Rollers guide a reach truck's carriage and mast frames inside steel channels, and this part carries one roller on a flat steel plate, 15.9 or 25.4 mm thick, that has a 45 mm hole. Measured from the plate's face, the facing channel's flanges begin at 3 mm and its web stands at 31.6 mm. The roller, 132.6 mm in diameter, 26 mm wide and 55 mm in bore, must run wholly between the two, under as much as 28 kN across its axis. A bronze pad on the same axis slides against the web with 0.2 mm of play: its head is 52 mm wide and 4 mm thick, its shank is 20 mm thick and threaded M20 × 1.5 from 2.5 mm behind the head, and it is adjusted from behind the plate. Use is indoors, and the truck series takes 3,200 a year.

A collar of 68 mm diameter and 3.5 mm height sets the roller 0.5 mm inside the flange edges and leaves 2.1 mm to the web. The roller is pressed on a 55.02 mm journal. That journal is only 20 mm long, so the last 6 mm of the roller's bore stay free for the pad's head, with 3.9 mm behind it. The plain 2.5 mm of the pad's shank can't enter the stub's thread, so the pad can be backed off by 1.4 mm. A thread M20 × 1.5 runs right through, so the pad can be turned from behind.

Into the plate goes a spigot, 44.8 mm by 12 mm, which centres the stub. Its end is bevelled by 6 mm to make a groove for a plug weld.

The load acts 16.5 mm from the plate: 28 kN × 16.5 = 462 N m. The spigot, less its thread, has 8,480 mm³, which gives 54 MPa. S355 carries that and welds well. All diameters share one axis, so the stub is turned from bar.

CAD program (build123d, mm):

```python
"""Roller stub."""

import math
from collections import namedtuple
from build123d import *

Z = (0, 0, 1)
CUT = Mode.SUBTRACT
Bore = namedtuple("Bore", "at along d depth kind sink fine")
PITCH = {3: 0.5, 4: 0.7, 5: 0.8, 6: 1, 8: 1.25, 10: 1.5, 12: 1.75, 16: 2, 20: 2.5}


def tan(angle):
    return math.tan(math.radians(angle))


def holes(kind, d, depth, points, along=Z, sink=0, fine=0):
    """Machined holes: "drilled", "reamed", "bored", "tapped" right through, or "blind" (tapped to that depth); fine is a pitch other than the coarse one."""
    return [Bore((*p, 0)[:3], along, d, depth, kind, sink, fine) for p in points]


ROLLER_BORE = 55
SPIGOT_D, SPIGOT_L, SPIGOT_BEVEL, STUB_COLLAR = 45, 12, 6, 3.5  # the bevel gives the plug weld a groove 10 deep in the 15.9 plate, and 19 in the 25.4 plate
SPIGOT = [(SPIGOT_D / 2 - 0.1 - SPIGOT_BEVEL, -SPIGOT_L), (SPIGOT_D / 2 - 0.1, SPIGOT_BEVEL - SPIGOT_L), (SPIGOT_D / 2 - 0.1, 0)]


def shaft(d, z0, z1, low=0.5, high=0.5):
    """A diameter's profile with lead-in chamfers; negative ones open a bore."""
    r = d / 2
    return ([(r - low, z0), (r, z0 + abs(low))] if low else [(r, z0)]) + ([(r, z1 - abs(high)), (r - high, z1)] if high else [(r, z1)])


ROLLER_STUB = SPIGOT + shaft(68, 0, STUB_COLLAR, 0, 0) + shaft(ROLLER_BORE + 0.02, STUB_COLLAR, STUB_COLLAR + 20, 0, 1)
THRUST_D = 20
THRUST_PITCH = 1.5
STUB_HOLES = holes("tapped", THRUST_D, ROLLER_STUB[-1][1] + SPIGOT_L, [(0, 0, -SPIGOT_L)], fine=THRUST_PITCH)


def outline(points):
    """A closed sketch through (x, y) or (x, y, corner radius)."""
    corners = [p[:2] for p in points]
    if sum(a[0] * b[1] - a[1] * b[0] for a, b in zip(corners, corners[1:] + corners[:1])) < 0:
        corners.reverse()
    with BuildSketch(mode=Mode.PRIVATE) as sketch:
        Polygon(*corners, align=None)
        for p in points:
            if p[2:] and p[2]:
                fillet(sketch.vertices().sort_by_distance((p[0], p[1], 0))[0], p[2])
    return sketch.sketch.face()


def spin(profile, plane=Plane.XY, mode=Mode.ADD):
    """Revolves a half section of (radius, height) about the plane's z."""
    revolve(plane.location * (Plane.XZ * outline(profile)), Axis(plane.origin, plane.z_dir), mode=mode)


def drill(bores):
    for b in bores:
        r = b.d / 2
        mouth = [(0, 0), (b.sink / 2, 0), (r, b.sink / 2 - r)] if b.sink else [(0, 0), (r, 0)]
        end = [(r, b.depth), (0, b.depth)]
        if b.kind == "blind":
            core, deep = r - PITCH[b.d] / 2, b.depth + 3 * PITCH[b.d]
            end = [(r, b.depth), (core, b.depth), (core, deep), (0, deep + core * tan(31))]
        spin(mouth + end, Plane(origin=b.at, z_dir=b.along), CUT)


outside = ROLLER_STUB
inside = None
bores = STUB_HOLES

with BuildPart() as piece:
    spin(outside + (inside or [(0, outside[0][1]), (0, outside[-1][1])])[::-1])
    drill(bores)

result = piece.part
```
